Inside each wheel of a skateboard drive turns a motor's outer shell, 6,000 a year, at 2,320 rpm or more and 3 N·m, with 1.5 kN shocks from the tyre. It holds fourteen arc magnets, 30 mm long, 2.5 mm thick and 29 mm in outer radius, and an end cap at each end with a 58.05 mm spigot; the caps' flanges sit 55.5 mm apart and carry the bearings. From the inner flange, the tyre's core has a bore that tapers from 63.2 to 62.0 mm, with six dogs 7.8 mm wide, 29.9 to 31.9 mm from the axis, that start at 51.5 mm.

The shell has to close the magnets' flux from pole to pole, so it is mild steel, S235, turned from tube and zinc-plated outside. The magnets are bonded inside, where rotation presses them against the wall.

A single 58 mm bore runs right through and takes magnets and both caps. Bored in one chucking, it puts the two bearings on one axis. Small chamfers at its ends lead the caps in.

Outside it tapers by 0.6° a side, from 63 to 61.8 mm, like the tyre's core and 0.08 mm clear of it, so the tyre slides on freely. The wall runs from 2.5 to 1.9 mm. Six notches, 8 mm wide and 4.2 deep, take the dogs with 0.1 mm a side. At 3 N·m each dog presses with only about 16 N, so plain milled notches do.

CAD program (CadQuery, mm):

```python
"""Rotor can. z runs along the axis toward the notched end; the inner cap's flange, the brief's datum, is at z = 2.5."""

from math import radians, tan
import cadquery as cq

CAN_BORE = 58
CAN_D = 63
CAN_Z = 2.5
CAN_END = 58
CAN_TAPER = 0.6
CAN_LEAD = 0.3
DOGS = 6
DOG_WIDTH = 8
NOTCH_FLOOR = 53.8


def turned(*profile):
    """A body of revolution about z from (radius, z)."""
    return cq.Workplane("XZ").polyline(profile).close().revolve(360, (0, 0, 0), (0, 1, 0))


def can_radius(z):
    """The tyre slides onto a slight taper."""
    return CAN_D / 2 - (z - CAN_Z) * tan(radians(CAN_TAPER))


r = CAN_BORE / 2
can = turned(
    (r, CAN_Z + CAN_LEAD),
    (r + CAN_LEAD, CAN_Z),
    (can_radius(CAN_Z), CAN_Z),
    (can_radius(CAN_END), CAN_END),
    (r + CAN_LEAD, CAN_END),
    (r, CAN_END - CAN_LEAD),
)
notches = (
    cq.Workplane("XY", origin=(0, 0, NOTCH_FLOOR))
    .polarArray(r + 1, 0, 360, DOGS)
    .rect(6, DOG_WIDTH)
    .extrude(6)
)

result = can.cut(notches)
```
